A cleaning robot's brush roller is driven by a motor beside it through three gear meshes. This plate carries motor and gears and closes the gearbox inboard. Sizes in mm: x forward of the robot's centre, y above the floor, z outboard from the end face of the roller housing, on which the plate lies.

- Motor at (0.69, 35.72), inboard: can 27.7 wide, boss 10 × 1.6, two M2.5 holes 16 apart, square to the line to the first gear; screws 4 long.
- Pins 2 × 12 from z 0.6 at (−13.25, 36.94) and (−27.30, 35.71); gear hubs start at z 2.8 and 3.15.
- Roller shaft, 10 thick, through the plate at (−39, 19): bush 10 × 13 × 3 from z 0.8.
- Gear cover: rim at z 1.6, same outline, ears 1.6 thick; holes 2.12 wide hold the pins' outer ends from z 10 to 12.6.
- Housing screws 2.9 at (−12.5, 19.2) and (−61, 30.5), through cover and plate. Cover screw 2.2 × 6.5 at (14.29, 45.24).
- Up to 42 N on the second pin, at z 5.95, when the roller jams.
- 100,000 a year.

Motor, pins and bush must keep their centre distances, so one moulded ABS plate holds them all. It is 1.6 mm thick, which leaves 2.4 mm of each motor screw in the motor.

The outline follows the gears like a belt and adds three ears. Two have 3.3 mm holes, so the housing's screws clamp cover and plate together. The third joins cover and plate on the bench, before the drive is fitted. Its 6.5 mm screw passes the 1.6 mm cover ear and reaches z −3.3, so a lug extends back to −3.8.

Short bosses lengthen the pins' seats and stop 0.15 mm before the gear hubs. The 42 N act 4.25 mm beyond the middle of the second seat. Alone, the seat would see 42/(2 × 2.2) × (1 + 6 × 4.25/2.2) = 120 MPa at its edge, and ABS yields at about 40 MPa. So the cover must hold the pin's outer end. Its hole is centred 9.6 mm from the seat's middle and 5.35 mm from the load, so the seat takes 42 × 5.35/9.6 = 23.4 N and sees 23.4/(2 × 2.2) = 5.3 MPa on average.

The bush sits in a 16 mm boss against a 0.8 mm lip. The hole in the lip is 11.2 mm wide, so the turning shaft does not touch it. All bosses but the lug face the gears.

The part in CadQuery (millimetres):

```python
"""Roller motor plate."""

from math import acos, atan2, cos, degrees, dist, radians, sin, tan
import cadquery as cq

SIDES = (1, -1)  # left, right
THIN = 1.6
DRAFT = 1
PRESS = 0.03
LEAD_IN = 0.3
PILOT_S = 1.7
BOSS_S = 4.8
CLEAR_L = 3.3
STAGES = [(0.5, 14, 42, 2.5), (0.6, 13, 36, 2.5), (0.7, 13, 32, 3), (0.8, 13, 36, 3.8)]
SHIFT = 0.3
GEAR_GAP = 0.3
CENTRES = [m * (a + b) / 2 for m, a, b, _ in STAGES]
PLANES = [THIN + GEAR_GAP + sum(s[3] + GEAR_GAP for s in STAGES[:k]) for k in range(len(STAGES))]
WEB_T = 1.6
PIN_D = 2
BUSH_L = 3
BUSH_LIP = 0.8
ROLLER_Y = 39
ROLLER_Z = 19
DRIVE_TEETH = 34
DRIVE_SHAFT = 10
DRIVE_EARS = [(12.5, 19.2), (61, 30.5)]  # distance behind the robot's centre, height above the floor


def polar(r, angle, about=(0, 0)):
    return about[0] + r * cos(radians(angle)), about[1] + r * sin(radians(angle))


def heading(a, b):
    return degrees(atan2(b[1] - a[1], b[0] - a[0]))


def belt(*circles):
    """A sketch drawn round circles (x, y, r), counter-clockwise; a negative r is a hollow bend."""
    pairs = list(zip(circles, circles[1:] + circles[:1]))
    spans = [heading(a, b) - degrees(acos((a[2] - b[2]) / dist(a[:2], b[:2]))) for a, b in pairs]
    sketch = cq.Workplane("XY").moveTo(*polar(circles[0][2], spans[-1], circles[0]))
    for k, (a, b) in enumerate(pairs):
        sweep = (spans[k] - spans[k - 1]) % 360 - (360 if a[2] < 0 else 0)
        sketch = sketch.threePointArc(polar(a[2], spans[k - 1] + sweep / 2, a), polar(a[2], spans[k], a))
        sketch = sketch.lineTo(*polar(b[2], spans[k], b))
    return sketch.close()


GEAR_ROOMS = [14.2] + [m * (b / 2 + 1 - SHIFT) + 0.5 + THIN for m, _, b, _ in STAGES]  # outer radius round the motor and each wheel
HUB_FEET = [PLANES[0] + STAGES[0][3] - WEB_T, *PLANES[1:3]]  # the first gear is hollow below its web, to lengthen its pin's seat
BIG_MOTOR_BOSS = 10
BIG_MOTOR_PITCH = 16


def chain(start, lengths, angles):
    points = [start]
    for length, angle in zip(lengths, angles):
        points.append(polar(length, angle, points[-1]))
    return points


DRIVE_MODULE = STAGES[1][0]
ROLLER_TRAIN = chain((-ROLLER_Y, ROLLER_Z), (DRIVE_MODULE * DRIVE_TEETH, DRIVE_MODULE * (DRIVE_TEETH + STAGES[1][1]) / 2, CENTRES[0]), (55, 5, -5))[::-1]


def motor_holes(train, pitch):
    return [polar(pitch / 2, heading(*train[:2]) + s * 90, train[0]) for s in SIDES]


EARS = [(-y, z) for y, z in DRIVE_EARS]
LUG, Z_DRIVE_PIN = polar(16.6, 35, ROLLER_TRAIN[0]), 0.6
HUB_STARTS = [HUB_FEET[0], 3.15]  # of the first gear and the idler
DRIVE_R = DRIVE_MODULE * (DRIVE_TEETH / 2 + 1 + SHIFT) + 0.4 + THIN
DRIVE_CIRCLES = [(*ROLLER_TRAIN[3], DRIVE_R), (-19.5, 17.5, -6), (*ROLLER_TRAIN[0], 12.8), (*ROLLER_TRAIN[1], GEAR_ROOMS[1]), (*ROLLER_TRAIN[2], DRIVE_R)]


def drive_ear(at):
    angle = heading(at, min(ROLLER_TRAIN, key=lambda shaft: dist(at, shaft)))
    return cq.Workplane("XY").center(*polar(5, angle, at)).slot2D(10 + 6.6, 6.6, angle).extrude(THIN)


def level(z):
    return cq.Workplane("XY", origin=(0, 0, z))


p = belt(*DRIVE_CIRCLES).extrude(THIN)
for ear in (*EARS, LUG):
    p = p.union(drive_ear(ear))

p = p.union(level(THIN).center(*ROLLER_TRAIN[3]).circle((DRIVE_SHAFT + 6) / 2).extrude(BUSH_LIP + BUSH_L - THIN))
p = p.union(cq.Workplane(obj=cq.Solid.makeCone(BOSS_S / 2, BOSS_S / 2 - 3.8 * tan(radians(DRAFT)), 3.8, (*LUG, 0), (0, 0, -1))))

for pin, z in zip(ROLLER_TRAIN[1:3], HUB_STARTS):
    top = z - 0.15
    p = p.union(level(THIN).center(*pin).circle(4.8 / 2).extrude(top - THIN))
    p = (
        p.copyWorkplane(level(top))
        .pushPoints([pin])
        .cskHole(PIN_D - PRESS, PIN_D - PRESS + 2 * 0.2, 90, depth=top - Z_DRIVE_PIN)
    )

p = (
    p.copyWorkplane(level(BUSH_LIP + BUSH_L))
    .pushPoints(ROLLER_TRAIN[3:])
    .cskHole(DRIVE_SHAFT + 2.95, DRIVE_SHAFT + 2.95 + 2 * LEAD_IN, 90, depth=BUSH_L)
    .pushPoints(ROLLER_TRAIN[3:])
    .hole(DRIVE_SHAFT + 1.2)
    .pushPoints(ROLLER_TRAIN[:1])
    .hole(BIG_MOTOR_BOSS + 0.1)
    .pushPoints([LUG])
    .hole(PILOT_S)
    .pushPoints(motor_holes(ROLLER_TRAIN, BIG_MOTOR_PITCH))
    .hole(2.8)
    .pushPoints(EARS)
    .hole(CLEAR_L)
)
p = p.edges(cq.selectors.NearestToPointSelector((*ROLLER_TRAIN[0], 0))).chamfer(LEAD_IN)

result = p
```
